In the case of a grinding head, a small post holds up the head's nose. This block carries one end of that post above the accessory tray.

Datum: centre of the tray's top, X towards the head's shank, Y towards the back wall.
- The post's foot is 22 (X) x 62 (Y) mm, centred at X 31.5, Y 0. Its underside is 22 mm above the tray.
- Another block carries the foot from Y 24 onwards.
- The tray ends at X ±60. Its tool sockets lie along Y -66, the widest 21 mm, and fingers need 20 mm beside them.
- Load: up to 25 N down from the head, more when the shut lid presses.
- Indoor workshop use; 100 a year.

Only the height is given: 22 mm, from the tray to the post's foot. The rest is a matter of standing firmly and leaving room for fingers. I saw a plain block from planed beech, 69 x 33 x 22 mm, and varnish it.

Centred at X 7.5, Y -15, its 69 mm length runs from X -27 to 42 and its 33 mm width runs from Y -31.5 to 1.5. It takes the foot over more than half its length and stays 24 mm clear of the widest socket. 25 N on some 700 mm² of wood is nothing, so strength sets no size. The 69 mm length gives about 2,280 mm² to glue to the tray, and it needs no screws. There are no holes or steps, so a saw and a stop make the whole part.

The model, in CadQuery:

```python
"""Nose block. The origin is the centre of its underside, which lies at X 7.5, Y -15 on the tray's top."""

import cadquery as cq

NOSE_BLOCK = (69, 33, 22)

result = cq.Workplane("XY").box(*NOSE_BLOCK, centered=(True, True, False))
```
